Where a robot vacuum's dust drawer meets its suction duct, this seal must hold 1,800 Pa and still let the drawer slide in lightly. It stays on the duct, on a flat face 68 mm wide and 44.6 mm high round a mouth of 54 × 31 mm; the drawer carries a raised bead, 1.2 mm wide at its tip, which runs 3 mm outside the mouth's edge and stops 2 mm short of the duct's face. The two faces close at 12° to the drawer's travel, thousands of times over the product's life, and we need 100,000 seals a year.

Only the narrow bead touches the seal, so a soft, flat foam frame will do. It is 3 mm thick, and the bead presses it down by 1 mm, a third of its thickness. Soft polyurethane foam pushes back with some 7 kPa at a quarter of its thickness, several times the suction it has to hold.

The force stays small. The bead is about 185 mm long and 1.2 mm wide, so 220 mm² × 7 kPa gives roughly 1.6 N, and a little more at full depth.

The frame measures 65 × 42 mm outside and 55 × 32 mm inside. That puts the bead in the middle of a 5 mm band, with 1.9 mm to spare on each side for a drawer that sits a little off. The opening is 0.5 mm clear of the mouth all round, so no foam hangs in the air stream. A steel-rule die cuts it from sheet, and it is glued on.

The part in CadQuery (millimetres):

```python
"""Outlet gasket."""

import cadquery as cq

OUTLET_W, OUTLET_Z0, OUTLET_Z1 = 54, 22, 53

w, h, t = OUTLET_W + 11, OUTLET_Z1 - OUTLET_Z0 + 11, 3
hole_w, hole_h = OUTLET_W + 1, OUTLET_Z1 - OUTLET_Z0 + 1

piece = cq.Workplane("XY").rect(w, h).extrude(t).edges("|Z").fillet(1)
hole = cq.Workplane("XY").rect(hole_w, hole_h).extrude(t).edges("|Z").fillet(1)

result = piece.cut(hole)
```
